Technicians reach a robot's wheel drives through two openings in its steel deck. Each needs a cover that keeps out grit and drips.

- Opening: 120 x 66 mm with 6 mm corners, in a flat 2 mm sheet.
- Fixing points in the deck: two M4 threads on the opening's long centre line, 68 mm either side of its middle.
- Above: the lowered lift comes to 27 mm over the deck.
- The cover must come off with one hex key and go back either way round.
- It may be leaned on by hand during service, but carries no working load.
- 600 a year.

A flat plate lying on the deck closes the hole without a frame or a fold. It is laser cut from 2 mm DC01 sheet, stiff enough for a hand on a 66 mm span, and with its screw heads it stays far below the lift.

The plate measures 152 x 82 mm. It laps the long edges by 8 mm to shed drips, and the short ends by 16 mm, which makes room for the screws. Two 5 mm holes give M4 screws a little play, so the powder coat and small errors in the threads don't matter. The plate is symmetrical and can't be fitted wrongly.

It is small enough for the deburring drum, and 8 mm corners leave nothing sharp.

The model, in CadQuery:

```python
"""Drive lid."""

import cadquery as cq

DECK_T = 2
LID_LAP, LID_END = 8, 16
LID_OPENINGS = {"Service lid": (300, 184), "Drive lid": (120, 66)}  # over the tray, and over each wheel's drive
SIDES = (1, -1)
LID_HOLES = {name: [(s * (w + LID_END) / 2, y) for s in SIDES for y in ((-l / 3, l / 3) if l > 100 else (0,))] for name, (w, l) in LID_OPENINGS.items()}


name = "Drive lid"

w, l = LID_OPENINGS[name]
lid = (
    cq.Workplane("XY")
    .box(w + 2 * LID_END, l + 2 * LID_LAP, DECK_T, centered=(True, True, False))
    .edges("|Z")
    .fillet(8)
    .faces(">Z")
    .workplane(origin=(0, 0, DECK_T))
    .pushPoints(LID_HOLES[name])
    .hole(5)
)

result = lid
```
